Design the fixed axle for a gantry wheel. The wheel turns on two 6208 bearings (40 × 80 × 18 mm) side by side, centred on the datum, the wheel's middle.

The truck's side plates leave 160 mm between them. Inside each is a block, from 50 to 80 mm off the datum, with a level underside 16.5 mm above the wheel's axis and an M12 thread pointing down at 65 mm. A shim of about 1.5 mm goes between block and axle to square the wheel. The wheel set is offered up from below.

The gantry weighs 1,050 kg on four wheels; on an uneven track two may carry it all, so allow 5.2 kN here. Volume is 160 axles a year.

Bending hardly matters. With 2.6 kN at each end, the moment at the circlip groove is 2,600 × 47 = 122 N·m, and 37.5 mm of diameter sees 24 MPa. The bearing bore sets the size.

The axle is turned from C45, 158 mm long. A 48 mm collar stops the bearings on one side and a circlip on the other. The seat is 0.02 mm under 40 mm: the inner rings stand still under the load, so a sliding fit will do and the axle goes in by hand. Both ends are 38 mm, and a short taper leads the bearings on to the seat.

Flats 30 mm apart are milled at both ends. The upper ones meet the shims, the lower ones seat the screw heads. They begin 48 mm out, 2 mm before the blocks. Clearance holes of 13.5 mm at ±65 mm take the M12 screws.

The part in CadQuery (millimetres):

```python
"""Wheel axle, from the wheel's middle: z runs along the axle, and y is up in the truck."""

import cadquery as cq

WHEEL_BEARING = (40, 80, 18)
AXLE_GROOVE = (37.5, 1.85)
AXLE_L, AXLE_END_D, AXLE_COLLAR, AXLE_FLATS, AXLE_FLAT_X, AXLE_BOLT_X = 158, 38, 48, 30, 48, 65
AXLE_SEAT_X = 30
CLEARANCE = {3: 3.4, 4: 4.5, 5: 5.5, 6: 6.6, 8: 9, 10: 11, 12: 13.5, 16: 17.5, 20: 22}
SIDES = (-1, 1)


def turned(profile):
    """A closed profile of (diameter, z), revolved about z."""
    return (
        cq.Workplane("XZ")
        .polyline([(d / 2, z) for d, z in profile])
        .close()
        .revolve(360, (0, 0, 0), (0, 1, 0))
    )


def make_wheel_axle():
    bore, pair = WHEEL_BEARING[0] - 0.02, WHEEL_BEARING[2]  # g6
    end, groove, width = AXLE_L / 2, *AXLE_GROOVE
    axle = turned([
        (0, -end), (AXLE_END_D - 2, -end), (AXLE_END_D, 1 - end), (AXLE_END_D, -AXLE_SEAT_X),
        (AXLE_COLLAR, -AXLE_SEAT_X), (AXLE_COLLAR, -pair), (bore, -pair),
        (bore, pair), (groove, pair), (groove, pair + width), (bore, pair + width),
        (bore, AXLE_SEAT_X - 2), (AXLE_END_D, AXLE_SEAT_X),
        (AXLE_END_D, end - 1), (AXLE_END_D - 2, end), (0, end),
    ])
    flats = (
        cq.Workplane("YZ")
        .rarray(AXLE_FLATS + bore, AXLE_FLAT_X + end, 2, 2)
        .rect(bore, end - AXLE_FLAT_X)
        .extrude(bore, both=True)
    )
    bolts = (
        cq.Workplane("XZ")
        .pushPoints([(0, s * AXLE_BOLT_X) for s in SIDES])
        .circle(CLEARANCE[12] / 2)
        .extrude(AXLE_FLATS, both=True)
    )
    return axle.cut(flats).cut(bolts)


result = make_wheel_axle()
```
